- Turns a toy robot's arm, and lets it slip at about 0.12 N m when a child forces it.
- Datum: the shaft's axis and the gearbox seam; z outward toward the arm (mm).
- Drive gear: acetal, z 1.4 to 5.2, with a 6.0 bore. It must be free to turn on the shaft and slide 0.5 inward. Its outward face has six radial ridges, 0.5 high and 1.3 wide with 45° flanks, from radius 5.4 to 7.8.
- A spring, 6.6 inside, presses the gear outward with 11 N. It is 7 long when fitted, and rests on the 8 mm head of a 2.6 × 6.5 tapping screw at z −5.6.
- Gearbox bearing: z 7.6 to 19, its bore tapering from 9.7 to 9.4.
- Arm: a 6.1 square seat, z 39.1 to 45.6, kept on by the same kind of screw. The arm's weight is carried elsewhere.
- Need: 200,000 a year.

The shaft is also half of the clutch. A flange, 16.4 mm across, stands against the gear's ridges and has grooves for them. As the ridges climb out, they squeeze the spring 0.5 mm further, to about 12 N: 12 N × 6.6 mm × 1.5 = 0.12 N m. I cut 12 grooves for six ridges, so a slipped arm catches again every 30°.

Inward of the flange a 5.8 mm stub carries gear and spring. Outward the shaft tapers from 9.5 to 8.7 mm. That is the mould's draft, and it follows the taper of the bearing with 0.24 mm of play on the diameter. A 6 mm square drives the arm. At 0.12 N m its shear stress is only about 3 MPa, so strength isn't the issue.

Thick sections are. A solid nylon bar of this size would sink and warp, so 2.1 mm pilot holes run 18 mm deep from both ends, and a slot of 2.6 × 10.5 mm goes through the middle.

Nylon is tough and slides well on the acetal gear. It is injection moulded, parted and gated at the flange. The slot lies across the mould's pull, so it needs a side core.

CAD program (CadQuery, mm):

```python
"""Arm shaft. Carries the clutch at its inner end and the arm on its square."""

import math
import cadquery as cq

RIB_DRAFT, PIN_DRAFT = 0.7, 0.6  # degrees
PILOT_D = 2.1
PILOT_DEPTH = 9
SQUARE, SQUARE_X = 6, (59.4, 66.4)  # end of the arm shaft
RIDGE_BASE, RIDGE_TOP, RIDGE_HIGH, RIDGES = 1.3, 0.3, 0.5, 6  # face teeth of the clutch
ARM_CASE_X = 20.5
ARM_SHAFT_D, CLUTCH_STUB_D, CLUTCH_D, CLUTCH_RING, CLUTCH_Z = 8.7, 5.8, 16.4, (5.4, 7.8), (-5.6, 1.4, 5.2, 7.4)  # stub's end, gear, teeth, flange


def pit(diameter, mouth, floor):
    """A hole that has its diameter at the mouth and narrows toward the floor."""
    depth = abs(floor - mouth)
    tip = diameter / 2 - depth * math.tan(math.radians(PIN_DRAFT))
    way = cq.Vector(0, 0, math.copysign(1, floor - mouth))
    return cq.Workplane(obj=cq.Solid.makeCone(diameter / 2, tip, depth, cq.Vector(0, 0, mouth), way))


def arm_shaft_slot(reach=6):
    """Cores the shaft out between its two pilot holes."""
    section = cq.Sketch().rect(10.5, 2.6).vertices().fillet(1)
    return (
        cq.Workplane("ZY", origin=(reach, 0, 19.2))
        .placeSketch(section)
        .extrude(reach + 6, taper=PIN_DRAFT)
    )


(stub, _, face, back), (shoulder, end) = CLUTCH_Z, (x - ARM_CASE_X for x in SQUARE_X)
root = ARM_SHAFT_D / 2 + math.tan(math.radians(RIB_DRAFT)) * (shoulder - back)

shaft = (
    cq.Workplane("XZ")
    .polyline([
        (0, stub), (CLUTCH_STUB_D / 2 - 0.15, stub), (CLUTCH_STUB_D / 2, face), (CLUTCH_D / 2, face),
        (CLUTCH_D / 2, back), (root, back), (ARM_SHAFT_D / 2, shoulder), (0, shoulder),
    ])
    .close()
    .revolve(360, (0, 0, 0), (0, 1, 0))
)
square = (
    cq.Workplane("XY", origin=(0, 0, shoulder))
    .rect(SQUARE, SQUARE)
    .extrude(end - shoulder, taper=RIB_DRAFT)
)
shaft = shaft.union(square)

# radial grooves that take the face teeth, open at the rim
groove = (
    cq.Workplane("YZ", origin=(CLUTCH_RING[0] - 0.4, 0, face))
    .polyline([
        (-RIDGE_BASE / 2 - 0.1, -0.1), (RIDGE_BASE / 2 + 0.1, -0.1),
        (RIDGE_TOP / 2, RIDGE_HIGH), (-RIDGE_TOP / 2, RIDGE_HIGH),
    ])
    .close()
    .extrude(CLUTCH_D / 2)
)
for k in range(2 * RIDGES):
    shaft = shaft.cut(groove.rotate((0, 0, 0), (0, 0, 1), 360 * k / (2 * RIDGES)))

shaft = (
    shaft
    .cut(pit(PILOT_D, stub, stub + 2 * PILOT_DEPTH))
    .cut(pit(PILOT_D, end, end - 2 * PILOT_DEPTH))
    .cut(arm_shaft_slot())
)

result = shaft
```
